Battery current, 20 A, enters an atomizer through this piece, which also draws the positive post down onto its seat. Heights are from the deck's underside, z = 0; everything lies on one axis.

- The battery unit's sprung contact must be met between z −4.3 and −4.8.
- An insulating cup surrounds the lower end: bore 4.1 mm from z −4 to −3, then 2.6 mm up to −1.6.
- From z −1.6 to −0.3 a 2.5 x 1 O-ring in a 4.1 mm bore must seal on this piece.
- The deck's hole above is 3.3 mm; keep 0.4 mm clear of it.
- The post has an M2.5 x 0.45 tapped hole from z 3.8 to 6.8. Stay below z 8.
- It is fitted, and can be removed, from below with a hand tool.
- Liquid may reach its upper part.
- 10,000 a year.

Carrying 20 A through a 2.5 mm shank settles the metal. In brass C260, 9.8 mm of shank is about 0.12 milliohm and loses 0.05 W; stainless would lose about 0.6 W. Gold plating keeps the contact face clean.

At this volume it is cold headed from wire, slotted and thread rolled, which wastes little brass.

The head is 4 mm across and 1.5 mm high. Seated in the cup at z −3, it ends at −4.5, near the middle of the contact's range. A slot 0.6 mm wide and 0.7 mm deep takes a screwdriver.

The thread covers only the top 5.5 mm, from z 1.3 to 6.8. That fills the post's tapped hole and leaves the shank plain where the O-ring seals, with an 0.8 mm gap for its 1 mm cord.

The model, in FreeCAD:

```python
"""Centre pin, head down. z = 0 is the head's upper face, which seats at z -3 from the deck's underside."""

import FreeCAD as App
import Part
from FreeCAD import Vector

EDGE = 0.2                            # broken edges
STUD_L = 4
FOOT_TOP = 6.8
SCREW_D = 2.5
PIN_PROUD, HEAD_D, HEAD_H = 0.5, 4, 1.5      # 510 centre contact
PIN_SLOT_W = 0.6
PIN_SLOT_H = 0.7
HEAD_Z = HEAD_H - PIN_PROUD - STUD_L
PIN_L = FOOT_TOP - HEAD_Z

head = Part.makeCylinder(HEAD_D / 2, HEAD_H, Vector(0, 0, -HEAD_H))
shank = Part.makeCylinder(SCREW_D / 2, PIN_L)
# runs out past the head at both ends
slot = Part.makeBox(
    2 * HEAD_D, PIN_SLOT_W, PIN_SLOT_H, Vector(-HEAD_D, -PIN_SLOT_W / 2, -HEAD_H)
)

pin = head.fuse(shank).removeSplitter()
end_edges = [
    e for e in pin.Edges
    if e.CenterOfMass.z < -HEAD_H + 0.01 or e.CenterOfMass.z > PIN_L - 0.01
]
pin = pin.makeChamfer(EDGE, end_edges).cut(slot)

result = pin
Part.show(result)
```
